Service staff reach a robot's camera through the back of its tube. This closure seals that end, and the tube is part of an explosion-proof room.

- Stainless tube: 118 mm outside, with an M114 × 1.5 thread inside, from 4 to 18 mm in from its end face. The first 4 mm are a plain land for an O-ring 110 × 2.
- At least five turns and 8 mm of thread must engage.
- Water test at 10.5 bar from inside.
- Keep the piece within 10 mm behind the tube and 20 mm inside it, clear of camera and cables.
- It is opened with a pin spanner, pins 4 mm, 90 mm apart.
- Weight here loads the tilt drive, so keep it light.
- Rain and hosing. 100 a year.

The end plate carries the pressure. Taken as simply supported at a radius of 52 mm, a 6 mm plate sees 1.24 × 1.05 × (52 / 6)² = 98 MPa. 6061-T6 yields at about 240, and weighs a third of steel, which helps the tilt drive.

The cap is turned in one piece. Its threaded spigot is 17 long but hollow, with a 5 mm wall, so it adds thread without much weight and leaves room for cables. After a 3 mm groove for the O-ring, 14 mm of thread follow, and about 12 engage: eight turns.

The flange matches the tube's 118 mm, so the outside has no step. Two spanner holes are only 2 deep and leave 4 mm of plate behind them. They must not go through, as that would open the room.

Aluminium in a stainless thread can corrode when wet, so the O-ring sits outside the thread, and the thread is greased.

The model, in build123d:

```python
"""Rear cap."""

import math
from build123d import *

UP = (0, 0, 1)
HANGING = (Align.CENTER, Align.CENTER, Align.MAX)


def ring(d, count, z, start=0):
    """Points spaced evenly on a circle about the z axis."""
    turns = [math.radians(start + 360 * k / count) for k in range(count)]
    return [(d / 2 * math.cos(a), d / 2 * math.sin(a), z) for a in turns]


CAMERA_D = 118
CAMERA_ENDS = (-125, 130)
TUBE_ENDS = (-113, 124)
CAMERA_THREAD = 114
CAP_SPIGOT_L = 17


def facing(point, way):
    """A place whose z axis points that way."""
    return Plane(origin=point, z_dir=way).location


def placed(spots, way):
    return [facing(p, way) for p in spots]


def outline(points, plane=Plane.XY):
    """A closed outline; a third value rounds that corner."""
    with BuildSketch(plane) as sketch:
        Polygon(*[p[:2] for p in points], align=None)
        for p in points:
            if len(p) > 2:
                fillet(sketch.vertices().sort_by_distance((p[0], p[1], 0))[0], p[2])
    return sketch.sketch


def half_section(points):
    """The half section of a turned piece, as (radius, z); a third value chamfers that corner."""
    out = []
    for k, p in enumerate(points):
        here = Vector(p[:2])
        near = (points[k - 1], points[(k + 1) % len(points)])
        out += [here + (Vector(q[:2]) - here).normalized() * p[2] for q in near] if len(p) > 2 else [here]
    return outline([(v.X, v.Y) for v in out], Plane.XZ)


def drill(spots, way, d, depth):
    """Holes into the face that looks that way."""
    with Locations(*placed(spots, way)):
        Cylinder(d / 2, depth, align=HANGING, mode=Mode.SUBTRACT)


flange, r = CAMERA_ENDS[1] - TUBE_ENDS[1], CAMERA_THREAD / 2
with BuildPart() as cap:
    revolve(half_section([(0, 0), (r - 5, 0), (r - 5, -CAP_SPIGOT_L, 0.5), (r, -CAP_SPIGOT_L, 1.1), (r, -3), (r - 1.5, -3), (r - 1.5, 0), (CAMERA_D / 2, 0, 0.3),
                          (CAMERA_D / 2, flange, 1), (0, flange)]), Axis.Z)
    drill(ring(90, 2, flange), UP, 4, 2)  # for a pin spanner

result = cap.part
```
